- Needed: 600 a year, two per exercise trainer.
- It guides the hidden end of a square steel tube that slides inside a larger one.
- Datum: the inner tube's end, z along the tube.
- Inner tube: 40 × 40 × 2 mm, 4 mm corners, with a 6 mm hole in each of its ±Y walls, 15 mm from the end. In one of the two places, cables and a gas spring pass through that end, and need 34 × 34 mm.
- Outer tube: 45 mm inside. A weld bead runs down the middle of its −X wall; allow 8 × 1 mm for it. Inside sizes vary by tube lot.
- During assembly it must pass a boss that reaches in to 27.4 mm from the axis at the (−X, +Y) corner.
- Load: up to 1.4 kN sideways on the +X wall; 250 N endways, when the tube lands on a rubber stop.
- Moved by hand, dry, indoors. It must go on without tools.

A thin sleeve with snap pegs, a groove and an open corner would need a costly mould, and tube sizes drift from lot to lot. Sintering it in PA12 lets each batch be sized to its tube, and nylon slides dry on steel.

- **Fit:** 44.5 mm outside leaves 0.25 mm a side in the outer tube; the 40.3 mm bore slips over the inner one. The wall is 2.1 mm.
- **Length:** 28 mm. Over about 38 × 28 mm of flat, 1.4 kN presses with 1.3 MPa.
- **End lip:** 3 mm thick. The tube's end stands on it, so landing loads don't reach the pegs. Its 35 mm square opening lets the cables and the gas spring through.
- **Pegs:** 5.8 mm across and 0.8 mm high, with a 20° ramp. The two walls spring out, and the pegs drop into the tube's holes.
- **Groove:** 9 × 1.1 mm down the −X face, for the weld bead. Pushed against the −X wall, the sleeve still clears a 1 mm bead by 0.1 mm; a groove 0.8 mm deep would clear it only while the sleeve is centred, and be 0.2 mm too shallow at the wall. The width leaves 0.5 mm on each side of an 8 mm bead, and the sleeve can shift 0.25 mm. Behind the groove, 1 mm of wall is left.
- **Open corner:** the sleeve is cut through, and the lip is flattened at 27 mm, 0.4 mm clear of the boss.

The part in build123d (millimetres):

```python
"""Slider."""

import math
from build123d import *

TUBE, TUBE_WALL, TUBE_R = 50, 2.5, 5  # outer tube: outside size, wall, corner radius
SLIDE, SLIDE_WALL, SLIDE_R = 40, 2, 4  # inner tube, likewise; both are precision tube to EN 10305-5, welded in the middle of the -X wall
HALF = TUBE / 2
SLIDE_PLAY = 0.5
SLIDER_LENGTH, SLIDER_LIP, PEG_Z, PEG_D = 25, 3, 15, 6
BEAD_RELIEF = (9, 1.1)  # width and depth; clears an 8 x 1 bead even with the sleeve against that wall
CLAMP_ENDS = (27.4, 54)
X, Y, Z = Vector(1, 0, 0), Vector(0, 1, 0), Vector(0, 0, 1)
UP = (Align.CENTER, Align.CENTER, Align.MIN)
SIDES = (-1, 1)


def sin(angle):
    return math.sin(math.radians(angle))


def cos(angle):
    return math.cos(math.radians(angle))


def facing(at, z, x=None):
    return Plane(origin=at, z_dir=z, x_dir=x).location


CORNER = (Y - X).normalized()


def bead_relief(outside, start, length):
    """Cuts the groove for the outer tube's weld bead in the piece that is being built."""
    with Locations((BEAD_RELIEF[1] - outside / 2, 0, start)):
        Box(BEAD_RELIEF[1], BEAD_RELIEF[0], length, align=(Align.MAX, Align.CENTER, Align.MIN), mode=Mode.SUBTRACT)


def slider_peg():
    """Its ramp faces +X."""
    with BuildPart() as peg:
        Cylinder(PEG_D / 2 - 0.1, 0.8, align=UP)
        split(bisect_by=Plane((PEG_D / 2, 0, 0.1), z_dir=(sin(20), 0, cos(20))), keep=Keep.BOTTOM)
    return peg.part


outside, inside = TUBE - 2 * TUBE_WALL - SLIDE_PLAY, SLIDE + 0.3
with BuildPart() as piece:
    with BuildSketch(Plane.XY.offset(-SLIDER_LIP)):
        RectangleRounded(outside, outside, TUBE_R - TUBE_WALL + 0.5)
        RectangleRounded(SLIDE - 2 * SLIDE_WALL - 1, SLIDE - 2 * SLIDE_WALL - 1, SLIDE_R, mode=Mode.SUBTRACT)
    extrude(amount=SLIDER_LIP + SLIDER_LENGTH)
    chamfer(piece.edges().group_by(Axis.Z)[0], 0.8)
    with BuildSketch():
        RectangleRounded(inside, inside, SLIDE_R)
    extrude(amount=SLIDER_LENGTH, mode=Mode.SUBTRACT)
    # One corner is open to pass the boss in the outer tube
    for start, z in ((22, 0), (CLAMP_ENDS[0] - 0.4, -SLIDER_LIP)):
        with Locations(facing(CORNER * start + Z * z, Z, CORNER)):
            Box(HALF, 10, SLIDER_LIP + SLIDER_LENGTH, align=(Align.MIN, Align.CENTER, Align.MIN), mode=Mode.SUBTRACT)
    bead_relief(outside, -SLIDER_LIP, SLIDER_LIP + SLIDER_LENGTH)
    # Two walls spring out, and their pegs snap into the tube
    add([slider_peg().moved(facing((0, s * inside / 2, PEG_Z), -s * Y, Z)) for s in SIDES])

result = piece.part
```
